A thruster's shaft seal is a small cartridge with oil between two lip seals. You have its outer half, which stands in the open sea at up to 1.5 MPa. Depot staff want to check the oil without taking anything apart.

The inner half is a brass body 14 mm across. From its end face, our datum, a spigot 11 mm across projects 4 mm into your piece; the join is permanent and must hold oil. A 4.5 mm shaft turns through the middle. The outer lip seal is 9 mm across and 3 mm wide, must finish flush at 11 mm from the datum, and must not be pushed in by the sea. A 10 mm nylon washer follows there. Quantity: 600 a year.

To show the oil, the sleeve is turned from acrylic rod and polished. It is 14 mm across, flush with the body, and 11 mm long.

An 11.06 mm bore slips over the brass spigot with 0.03 mm all round for adhesive, and runs on to form the oil chamber. The wall left is 1.47 mm. If the oil carried no pressure, the sea would stress it to 1.5 x 7 / 1.47 = 7 MPa, which acrylic bears easily.

At the outer end is the seal's 9 mm seat, 3 mm deep, with a small lead-in. Behind it stands a 1.6 mm wall with a 5 mm hole, 0.25 mm clear of the shaft all round. The sea pushes the seal against it with (π/4)(9² - 4.5²) x 1.5 = 72 N. Over the wall's 45 mm² at the seat's edge, that is 1.6 MPa in shear. Bending asks more: the push acts about 0.9 mm inside that edge, which gives at most 6 x 72 x 0.9 / (π x 9 x 1.6²) = 5.4 MPa. Acrylic bears that too.

The model, in CadQuery:

```python
"""Cartridge sleeve. The green-tinted oil chamber; the oil isn't drawn. The brief's datum lies at Z = 16, and the sea toward +Z"""

import cadquery as cq

CARTRIDGE_D, SLEEVE_FROM, SLEEVE_TO, LIP_D, LIP_W, BACKUP_D = 14, 16, 27, 9, 3, 5
OIL_TO = SLEEVE_TO - LIP_W - 1.6


def half_section(*points):
    """The (radius, z) outline of a turned piece."""
    return cq.Workplane("XZ").polyline(points).close()


r, lip = CARTRIDGE_D / 2, LIP_D / 2
sleeve = half_section(
    (5.53, SLEEVE_FROM), (r, SLEEVE_FROM), (r, SLEEVE_TO - 0.8), (r - 0.8, SLEEVE_TO),
    (lip + 0.2, SLEEVE_TO), (lip, SLEEVE_TO - 0.4), (lip, SLEEVE_TO - LIP_W),
    (BACKUP_D / 2, SLEEVE_TO - LIP_W), (BACKUP_D / 2, OIL_TO), (5.1, OIL_TO), (5.53, OIL_TO - 0.4),
).revolve(360, (0, 0, 0), (0, 1, 0))

result = sleeve
```
